In a screw fastening head the electric screwdriver floats 12 upward on a guide block. This part links the block to the clamp that grips the screwdriver; 400 a year.

Origin: the nozzle's tip, on the bit's axis; x right, y back, z up, all at rest.

- Guide block: face y 37, centre z 188, M3 threads 20 x 20.
- Clamp below z 93: M4 at x ±21.5, y 32.
- Main spring on top at y 32, z 205, inner diameter 7.2.
- Nozzle holder: x ±14, y 27 to 37, up to z 145; it rises 12 by itself. A 5.5 mm spring, 35 long as fitted, stands on it at y 32.
- Fixed 8 mm stop pin at x -20, z 190, reaching forward to y 30.
- Fixed sensor: x 22 to 36, y 31 to 50, z 187 to 193. Its flag bolts to a side face at x 28, y 32, M3 at z 143 and 153.

A crash puts 220 N on the bit.

The nozzle holder moves in the same plane, so the slide straddles it: a 10 mm plate of 6061 with two legs, milled in outline. The gap is 30 wide and its roof lies at z 158, which leaves 1 at each side and 1 above the fully raised holder.

Each leg is 13 wide, and 11.5 at the relief in the gap's corner. In a crash 220 N acts 32 ahead of them, 7 N m shared by two legs, or 18 MPa at the reliefs.

A slot 20 long and 8.6 wide rides on the stop pin, and its ends limit the float to 12. The upper right corner is cut away from x 19 and z 170, so it still passes 5 below the sensor when raised.

The light spring stands in a 6.5 mm hole, 22 deep, above the roof. A pressed 5 mm dowel on top centres the main spring. The M3 heads sink 5 into the front face, and the holes in the edges are drilled afterwards.

The model, in build123d:

```python
"""Driver slide."""

import math
from collections import namedtuple
from build123d import *

UP = (0, 0, 1)
DOWN = (0, 0, -1)
RIGHT = (1, 0, 0)
FRONT = (0, -1, 0)
CUT = Mode.SUBTRACT
THIN = 1.52
CLEARANCE = {3: 3.4, 4: 4.5, 5: 5.5, 6: 6.6, 8: 9}
PITCH = {3: 0.5, 4: 0.7, 5: 0.8, 6: 1, 8: 1.25}
COUNTERBORE = {3: 6.5, 4: 8.2, 6: 11}
DOWEL_SEAT = {3: 2.98, 5: 4.98, 8: 7.98}  # reamed tight for m6 pins
PIN_D = 5
Fixing = namedtuple("Fixing", "points way kind size length grip")


def pm(half, middle=0):
    return middle - half, middle + half


def grid(xs, ys, zs):
    xs, ys, zs = (v if isinstance(v, (tuple, list)) else (v,) for v in (xs, ys, zs))
    return [(x, y, z) for x in xs for y in ys for z in zs]


TOOL_PLATE_Y = (50, 58)
NOZZLE_BLOCK_Z = 129
DRIVER_BLOCK_Z = 188
DRIVER_FLOAT = 12
NOZZLE_FLOAT = 12
SLIDE_HALF, SLIDE_Y, SLIDE_Z, SPRING_Y = 28, (27, 37), (93, 205), 32
HOLDER_HALF = 14
HOLDER_TOP = NOZZLE_BLOCK_Z + 16
SLIDE_ROOF, SLIDE_STEP = HOLDER_TOP + NOZZLE_FLOAT + 1, (19, 170)
CLAMP_Z = (81, 93)
SEAT_Z = 250
STOP_PINS, STOP_PIN_D = [(0, TOOL_PLATE_Y[1], 98), (-20, TOOL_PLATE_Y[1], 190)], 8  # in slots of the nozzle holder and the driver slide
FLOAT_FLAG_SLOT = (148, 20)
FLOAT_FLAG_FIX = Fixing(grid(SLIDE_HALF, SPRING_Y, pm(5, FLOAT_FLAG_SLOT[0])), RIGHT, "Button", 3, 6, THIN)
NOZZLE_SPRING_ROOM = 22
SLIDE_FIX = Fixing(grid(pm(10), SLIDE_Y[1], pm(10, DRIVER_BLOCK_Z)), FRONT, "Cap", 3, 8, 5)
CLAMP_FIX = Fixing(grid(pm(21.5), SPRING_Y, CLAMP_Z[1]), DOWN, "Cap", 4, 20, 12)


def rect(xs, ys, mode=Mode.ADD, radius=0):
    with Locations((sum(xs) / 2, sum(ys) / 2)):
        if radius:
            RectangleRounded(abs(xs[1] - xs[0]), abs(ys[1] - ys[0]), radius, mode=mode)
        else:
            Rectangle(abs(xs[1] - xs[0]), abs(ys[1] - ys[0]), mode=mode)


def rods(points, way, d, length, mode=Mode.ADD):
    with Locations(*[Plane(p, z_dir=way) for p in points]):
        Cylinder(d / 2, length, align=(Align.CENTER, Align.CENTER, Align.MIN), mode=mode)


def holes(points, way, d, depth):
    rods(points, way, d, depth, CUT)


def along(points, way, distance):
    return [tuple(Vector(p) + Vector(way) * distance) for p in points]


def tapped(fixing, through=0):
    """The joint's tapped holes: through a wall of that thickness, or blind and three pitches past the screw's tip."""
    depth = through or math.ceil(fixing.length - fixing.grip + 3 * PITCH[fixing.size])
    holes(fixing.points, -Vector(fixing.way), fixing.size, depth)


def cleared(fixing, sunk=0):
    """The joint's clearance holes, with their countersinks or counterbores."""
    bore, heads = CLEARANCE[fixing.size], along(fixing.points, fixing.way, fixing.grip)
    holes(fixing.points, fixing.way, bore, fixing.grip)
    if sunk:
        holes(heads, fixing.way, COUNTERBORE[fixing.size], sunk)
    if fixing.kind == "Countersunk":
        with Locations(*[Plane(p, z_dir=fixing.way) for p in heads]):
            Cone(bore / 2, 1.12 * fixing.size, 1.12 * fixing.size - bore / 2, align=(Align.CENTER, Align.CENTER, Align.MAX), mode=CUT)


def stop_slot(pin, travel):
    """The slot whose ends meet the tool plate's pin and end a float."""
    with BuildSketch(Plane.XZ.offset(-SLIDE_Y[1])) as slot:
        with Locations((pin[0], pin[2] - travel / 2)):
            SlotOverall(travel + STOP_PIN_D, STOP_PIN_D + 0.6, rotation=90)
    extrude(slot.sketch, SLIDE_Y[1] - SLIDE_Y[0], mode=CUT)


with BuildPart() as slide:
    with BuildSketch(Plane.XZ.offset(-SLIDE_Y[1])):
        rect(pm(SLIDE_HALF), SLIDE_Z)
        rect(pm(HOLDER_HALF + 1), (0, SLIDE_ROOF), CUT)
        with Locations(*[(x, SLIDE_ROOF - 2) for x in pm(HOLDER_HALF - 1)]):
            Circle(3.5, mode=CUT)  # corner reliefs
        rect((SLIDE_STEP[0], 2 * SLIDE_HALF), (SLIDE_STEP[1], SEAT_Z), CUT, 3.5)  # room for the float sensor
    extrude(amount=SLIDE_Y[1] - SLIDE_Y[0])
    stop_slot(STOP_PINS[1], DRIVER_FLOAT)
    cleared(SLIDE_FIX, 5)
    tapped(CLAMP_FIX)
    tapped(FLOAT_FLAG_FIX)
    holes([(0, SPRING_Y, SLIDE_ROOF)], UP, 6.5, NOZZLE_SPRING_ROOM)
    holes([(0, SPRING_Y, SLIDE_Z[1])], DOWN, DOWEL_SEAT[PIN_D], 10)

result = slide.part
```
